Ravioli leave a pasta machine as a strip hanging between two forming rollers, and may cling to either. This part, one under each roller, turns the strip down and catches crumbs. Positions are (out, up) in mm from midway between the roller axes.

- Roller: axis at (15.75, 0), ridges reaching 15.7 mm radius, not to be touched. The ridges end within 68 mm of mid-length; beyond them the roller is plain, 14.8 mm in radius. Its underside moves outward.
- Strip: up to 12.5 mm thick, hanging on the centre plane.
- Side plates: 150 mm apart, lower edges at −25 mm; nothing may hang below them. Each has a window 12.8 mm wide and 1.5 mm high at (17, −16.2).
- Tie rod: 8 mm, at (33.5, −15.5).
- Fitted from below and pulled out by hand, without tools, for washing in the sink.
- Food contact.
- 100,000 a year, one part for both sides.

Crumbs call for a tray and clinging dough for an edge, so I combine them in one ABS moulding. The tray lies between 7 and 27 mm out, with 1.6 mm walls. Two of them leave 14 mm for the 12.5 mm strip.

The wall nearest the strip rises into a lip whose top is 0.6 mm thick. It ends 13.9 mm below the axis, about 0.35 mm from the ridges: close enough to turn dough down without rubbing.

The tray is 149.4 mm long, so it slips between the plates with 0.3 mm at each end. A springy arm in each end wall, 12 mm wide and about 1.1 mm thick, carries a barb that enters the plate's window by 0.4 mm. Bending an arm that far over 7.2 mm strains it about 1.3 %, which ABS bears repeatedly. The barbs slope at 45° both ways, so the tray clicks in and pulls out. The arms end 15.2 mm below the axis, 0.4 mm under the roller's plain ends.

The mould needs no slides: it parts along the tray's rim and across the tips of the barbs, whose slopes face up and down.

CAD program (CadQuery, mm):

```python
"""Stripper. A tray under a forming roller, drawn from the nip; its lip turns down a strip that clings to the roller.
It clicks in from below, and pulls out again to be washed.
The strip hangs on y = 0 and out is -y; the roller axes lie at z = 123."""

import cadquery as cq

INNER = 75
HEAD_BOTTOM = 98
STRIPPER_IN, STRIPPER_OUT, STRIPPER_TOP, STRIPPER_T, STRIPPER_END = 7, 27, 106, 1.6, 74.7
STRIPPER_MIDDLE = (STRIPPER_IN + STRIPPER_OUT) / 2
STRIPPER_LIP, ARM_W, ARM_T, BARB_Z, BARB_H, BARB_OUT = 3.1, 12, 1.05, 106.8, 2, INNER + 0.4


def stripper_room():
    top = cq.Workplane("XY", origin=(0, -STRIPPER_MIDDLE, STRIPPER_TOP))
    depth = HEAD_BOTTOM + STRIPPER_T - STRIPPER_TOP
    outline = (
        cq.Sketch()
        .rect(2 * (STRIPPER_END - STRIPPER_T), STRIPPER_OUT - STRIPPER_IN - 2 * STRIPPER_T)
        .vertices()
        .fillet(0.8)
    )
    room = top.placeSketch(outline).extrude(depth, taper=1)
    # a gap in each end wall, for its arm
    gaps = top.rect(2 * INNER, ARM_W + 2.8).extrude(depth, taper=1, combine=False)
    return room.union(gaps)


tray = (
    cq.Workplane("XY", origin=(0, -STRIPPER_MIDDLE, STRIPPER_TOP))
    .rect(2 * STRIPPER_END, STRIPPER_OUT - STRIPPER_IN)
    .extrude(HEAD_BOTTOM - STRIPPER_TOP, taper=1)
    .faces("<Z")
    .edges("|X")
    .fillet(1.5)
    .cut(stripper_room())
)

# springy arms, whose barbs are ramped both ways
inside, ramp = STRIPPER_END - ARM_T, BARB_H / 2 - BARB_OUT + STRIPPER_END
arm = (
    cq.Workplane("XZ", origin=(0, -STRIPPER_MIDDLE, 0))
    .polyline([
        (inside - 0.2, HEAD_BOTTOM + 1),
        (STRIPPER_END - 0.15, HEAD_BOTTOM + 1),
        (STRIPPER_END, BARB_Z - BARB_H / 2),
        (BARB_OUT, BARB_Z - ramp),
        (BARB_OUT, BARB_Z + ramp),
        (STRIPPER_END, BARB_Z + BARB_H / 2),
        (inside, BARB_Z + BARB_H / 2),
    ])
    .close()
    .extrude(ARM_W / 2, both=True)
)

lip = (
    cq.Workplane("YZ", origin=(0, -STRIPPER_IN, STRIPPER_TOP))
    .polyline([(0, 0), (-0.1, STRIPPER_LIP), (-0.7, STRIPPER_LIP), (-STRIPPER_T, 0)])
    .close()
    .extrude(STRIPPER_END, both=True)
)

result = tray.union(arm).union(arm.mirror("YZ")).union(lip)
```
